Two identical leaves, side by side, form the moving contact arm in each pole of a three-pole, 250 A breaker: 120,000 leaves a year.

Axes at the arm's pin, fixed to its carrier, contacts closed: x toward the contact, y away from the fixed contact, mm.

- Pin 6 mm; the carrier is 10.4 wide inside for both leaves.
- A contact tip, 10 wide across both leaves, is brazed beneath at x = 43 to 55, its top at y = 5.
- 125 A enters each leaf through a braid end, 10 wide, welded on its flank at (24.5, 5.5).
- Off the fixed contact, the arm turns 5° toward -y. Then the carrier's edge (x = -21.5 to -19.5, y = 5.5) must stop it, while a 9 mm spring pushes toward +x at (0, 12) with 125 N.
- It crosses a wall at x = 33 to 38, top at y = 1.
- When opening, the centre arm meets a 7 mm pin, centred on (27.4, 15.1) relative to the arm. Each outer arm meets a rounded buffer in the cover instead, at (45, 15.7) relative to the arm.
- The arc must run off the tip's front end.

The leaf carries 125 A from braid to tip and is also the lever that makes the contact force. I blank it from 5 mm copper and silver it after brazing. Two leaves match the 10 mm tip and leave 0.4 mm in the carrier.

The narrowest place between weld and tip is about 8 mm deep: 125 / (8 × 5) = 3.1 A/mm². At the weld the leaf is about 12 mm deep, enough for the braid end.

A lug above the pin takes the spring, and a tail behind it meets the carrier's edge. Both belong to one blanked outline, so the die sets the 5° of free travel. That gives 49 × sin 5° = 4.3 mm of overtravel at the tip. The pair presses with 125 × 12 / 49 = 31 N at first touch.

The underside rises before the wall and clears it by about 2 mm. The back is straight where the stop pin lands, and again, at y = 15.5, where the outer arms meet their buffers. The nose reaches about 3 mm past the tip as a horn for the arc.

The part in OpenSCAD (millimetres):

```openscad
// Arm leaf. About its pin, as it lies on the fixed contact. Two leaves make an arm; their nose is the horn that leads the arc off the tip.

$fn = 96;

SEAT = 19;
COPPER_T = 5;
TIP_U = 52;
TIP_L = 12;
TIP_T = 3;
ARM_TOP = 40.5;
HORN_L = 3.5;
BAR_AT = [-25, 37];
ARM_AT = [3, 25];
STOP_AT = [28, 57];
OPEN = 20;
WIPE = 5;
FRAME_PIN_D = 7;
HOLE = 6.1;
SEAT_T = 13;
LUG_U = 3;

function turned(p, about, angle) =
    let (d = p - about)
    about + [d.x * cos(angle) - d.y * sin(angle), d.x * sin(angle) + d.y * cos(angle)];

ORIGIN = [0, 0];
ARM_OPEN = turned(ARM_AT, BAR_AT, OPEN);
ARM_ANGLE = OPEN - WIPE;
COPPER_TOP = SEAT + COPPER_T;

function xy(c) = [c[0], c[1]];
function unit(v) = v / norm(v);

// The arc of radius r that rounds corner p between its neighbours a and b
function arc(a, p, b, r) =
    let (
        u = unit(a - p),
        v = unit(b - p),
        half = acos(u * v) / 2,
        centre = p + unit(u + v) * r / sin(half),
        from = p + u * r / tan(half) - centre,
        start = atan2(from.y, from.x),
        side = u.x * v.y - u.y * v.x < 0 ? 1 : -1,
        sweep = side * (180 - 2 * half),
        steps = max(2, ceil($fn * abs(sweep) / 360))
    )
    [for (i = [0 : steps])
        centre + r * [cos(start + sweep * i / steps), sin(start + sweep * i / steps)]];

// A polygon; a corner's third number is its radius.
module outline(corners) {
    n = len(corners);
    polygon([
        for (i = [0 : n - 1])
            let (c = corners[i], a = corners[(i + n - 1) % n], b = corners[(i + 1) % n])
            for (p = len(c) == 3 ? arc(xy(a), xy(c), xy(b), c[2]) : [c]) p
    ]);
}

web = BAR_AT + [SEAT_T / 2, -SEAT_T / 2] - ARM_AT;
lug = LUG_U - ARM_AT.x;
rest = [for (p = [[lug, 17], [lug, 6.5], [web.x + 4, web.y], [web.x - 1, web.y]])
    turned(p, ORIGIN, WIPE)];
stop = turned(STOP_AT - ARM_OPEN, ORIGIN, -ARM_ANGLE);
top = ARM_TOP - ARM_AT.y;
back = stop.y - FRAME_PIN_D / 2;
seat = COPPER_TOP + 2 * TIP_T - ARM_AT.y;
nose = TIP_U + TIP_L / 2 - ARM_AT.x;

module leaf() {
    linear_extrude(height = COPPER_T)
        difference() {
            outline([
                concat(rest[0], 1), concat(rest[1], 0.8), rest[2], concat(rest[3], 1),
                [-22, -1, 1], [-12, -7.2, 4], [5, -7.2, 6], [28, 1, 6], [37, seat, 3],
                [nose + 1, seat, 1], [nose + HORN_L, top, 2.5], [39, top, 4],
                [32, back, 4], [11, back, 3], [6, 17, 2]
            ]);
            circle(d = HOLE);
        }
}

leaf();
```
